Please design the gear that turns the wheel axle of a small floor robot. The axle lies level and crosses an upright shaft at right angles; measure x along the axle from that crossing.

The mate is an acetal crown gear with 21 straight teeth of module 0.8 at its outer end, 20 degrees, with a face from 6.8 to 10.1 mm from the crossing. It turns at 99 rpm, and the axle must turn at 148. The pinion is pressed on the 3 mm knurled axle up to a collar, 4.4 mm across, whose face is at x 5.6. The carrier's wall, at x 9.6, takes its end thrust. A trough of about 7 mm radius surrounds it.

Axle torque is 43 mN m in use and 147 at a stall. It is greased, but some floor dust gets in. 100,000 a year.

The speed step of 1.5 against 21 teeth gives 14 teeth. Their tips reach a radius of about 6.3 mm, inside the 7 mm trough. The tooth face is 3.3 mm, the same as the mate's.

At a stall the force at the mean radius is 147/4.7 = 31 N. With a mean module of 0.67 and a form factor of 0.3, that is 31/(3.3 × 0.67 × 0.3) = 47 MPa at the tooth root. Acetal yields near 65 MPa, so the teeth hold. Against the mate's acetal it wears faster than it would against nylon, but greased, with 43/4.7 = 9 N on the teeth in use and 0.07 m/s at their mean radius, it serves here. Dust speeds the wear, so the pair needs a life test with dust in the grease. At this volume the teeth are moulded, not cut.

The hub runs from x 5.6 to 9.45. Its inner end stops on the axle's collar, which sets the mesh without shims, and its outer end leaves 0.15 mm to the carrier's wall. The bore is 2.92 mm for a press fit, with a lead-in at the collar end, which goes onto the axle first. A groove 0.5 mm deep round the hub takes the gate, so no stub stands proud toward the wall.

The model, in FreeCAD:

```python
"""Axle pinion. Its z is the brief's x along the axle, with the crossing at the origin."""

import FreeCAD as App
import Part
from FreeCAD import Vector
from math import acos, atan2, cos, degrees, pi, radians, sin, tan


def polar(radius, angle, centre=(0, 0)):
    return (centre[0] + radius * cos(radians(angle)), centre[1] + radius * sin(radians(angle)))


THIN = 1.6
END_PLAY = 0.15
PRESS = 0.08
LEAD_IN = 0.3
AXLE_D = 3
BACKLASH = 0.16
PRESSURE_ANGLE = 20
CROWN_MODULE = 0.8
CROWN_TEETH = 21
AXLE_TEETH = 14
CROWN_FACE = 3.3
AXLE_PINION_BACK = 9
AXLE_PINION_TOE = 5.6
CARRIER_W = 22.4


def half_tooth(teeth, module, radius):
    """Half the angle that an involute tooth takes at a radius, in degrees."""
    pressure = radians(PRESSURE_ANGLE)
    roll = acos(min(module * teeth / 2 * cos(pressure) / radius, 1))
    thickness = pi / 2 - BACKLASH / 2
    return degrees(thickness / teeth + tan(pressure) - pressure - tan(roll) + roll)


def flank(teeth, module, addendum=1):
    """Root, start of the involute, middle and tip of a flank, as (radius, angle)."""
    pitch = module * teeth / 2
    root, tip = pitch - module * 1.25, pitch + module * addendum
    start = max(pitch * cos(radians(PRESSURE_ANGLE)), root + module / 4)
    return [(r, half_tooth(teeth, module, r)) for r in (root, start, (start + tip) / 2, tip)]


# Pitch cone, with its apex at the origin
cone = atan2(AXLE_TEETH, CROWN_TEETH)
length, virtual = CROWN_MODULE * AXLE_TEETH / 2 / sin(cone), AXLE_TEETH / cos(cone)
along, up = Vector(sin(cone), 0, cos(cone)), Vector(cos(cone), 0, -sin(cone))
toe = 1 - CROWN_FACE / length
tip, root = [along * length + up * (CROWN_MODULE * h) for h in (1, -1.6)]

# Gap between two teeth, tapering toward the apex
gap_side = [polar(r, 180 / virtual - a, (-CROWN_MODULE * virtual / 2, 0))
            for r, a in flank(virtual, CROWN_MODULE, 1.15)]
sections = []
for size in (toe - 0.1, 1.3):
    one = [(along * length + up * u + Vector(0, v, 0)) * size for u, v in gap_side]
    other = [Vector(p.x, -p.y, p.z) for p in one]
    peak = (along * length + up * (gap_side[3][0] + CROWN_MODULE)) * size
    edges = Part.makePolygon([one[1], one[0], other[0], other[1]]).Edges
    edges.append(Part.Arc(other[1], other[2], other[3]).toShape())
    edges += Part.makePolygon([other[3], peak, one[3]]).Edges
    edges.append(Part.Arc(one[3], one[2], one[1]).toShape())
    sections.append(Part.Wire(edges))
gap = Part.makeLoft(sections, True, True)

# Turned blank, as (radius, z) points
top = CARRIER_W / 2 - THIN - END_PLAY
hub = 5.2 / 2
bore = (AXLE_D - PRESS) / 2
profile = [
    (bore + LEAD_IN, AXLE_PINION_TOE),
    (hub, AXLE_PINION_TOE),
    (hub, root.z * toe),
    (root.x * toe, root.z * toe),
    (tip.x * toe, tip.z * toe),
    (tip.x, tip.z),
    (tip.x, AXLE_PINION_BACK),
    # A groove sinks the gate
    (3.9, AXLE_PINION_BACK),
    (3.8, AXLE_PINION_BACK - 0.5),
    (2.7, AXLE_PINION_BACK - 0.5),
    (hub, AXLE_PINION_BACK),
    (hub, top),
    (bore, top),
    (bore, AXLE_PINION_TOE + LEAD_IN),
]
# Drawn on the YZ plane, so that the seam falls in a gap and splits no tooth
points = [Vector(0, r, z) for r, z in profile]
blank = Part.Face(Part.makePolygon(points + points[:1])).revolve(Vector(0, 0, 0), Vector(0, 0, 1), 360)

# A tooth sits on +x
gaps = [gap.rotated(Vector(0, 0, 0), Vector(0, 0, 1), (i + 0.5) * 360 / AXLE_TEETH)
        for i in range(AXLE_TEETH)]
pinion = blank.cut(gaps)

result = pinion
Part.show(result)
```
